A hand pipette's plunger button is hollow and open at the top. This part closes it and is the surface that the thumb presses, thousands of times.
- Opening: 16.4 mm bore, 2.4 mm deep from the button's top edge, which is the datum. At the bottom is a ledge 1 mm wide, with a hollow inside it.
- Thumb force: up to 35 N, straight down.
- It need never come off again, and must not rattle.
- Comfortable under a bare or gloved thumb, with no sharp edge.
- Wiped with 70% ethanol; the button is PC-ABS.
- 8,000 a year.

The thumb needs a smooth surface that doesn't give. I make the cap a shallow dome that rises 1.6 mm above the button's edge, moulded in PC-ABS like the button, so the two bond well and match.

The skirt is 16.2 mm across, 0.1 mm clear all round for adhesive, and stands on the ledge 2.4 mm down. The thumb's force therefore goes into the ledge and not into the bond. The dome's wall stays between 1.4 and 1.6 mm, to avoid sink marks on the visible face. Taken as a flat disc 13.4 mm across, supported at its edge with 35 N spread over it, the stress is 1.26 × 0.25 × (6.7 / 1.4)² ≈ 7 MPa, low for PC-ABS; the dome is stiffer still. The skirt's lower edge is bevelled to enter the bore.

The part in CadQuery (millimetres):

```python
"""Button cap."""

import math

import cadquery as cq

LID_D = 16.4
LID_SEAT = 2.4
LID_RISE = 1.6

r, wall = LID_D / 2 - 0.1, 1.4


def dome_mid(top, x, z):
    """Middle of the arc that leaves (0, top) level and ends at (x, z)."""
    half = math.atan2(top - z, x)
    radius = x / math.sin(2 * half)
    return radius * math.sin(half), top - radius * (1 - math.cos(half))


result = (
    cq.Workplane("XZ")
    .moveTo(r - wall, -wall + 0.3)
    .lineTo(r - wall, -LID_SEAT)
    .lineTo(r - 0.2, -LID_SEAT)
    .lineTo(r, 0.3 - LID_SEAT)
    .lineTo(r, 0)
    .threePointArc(dome_mid(LID_RISE, r, 0), (0, LID_RISE))
    .lineTo(0, LID_RISE - wall)
    .threePointArc(
        dome_mid(LID_RISE - wall, r - wall, -wall + 0.3), (r - wall, -wall + 0.3)
    )
    .close()
    .revolve(360, (0, 0, 0), (0, 1, 0))
)
```
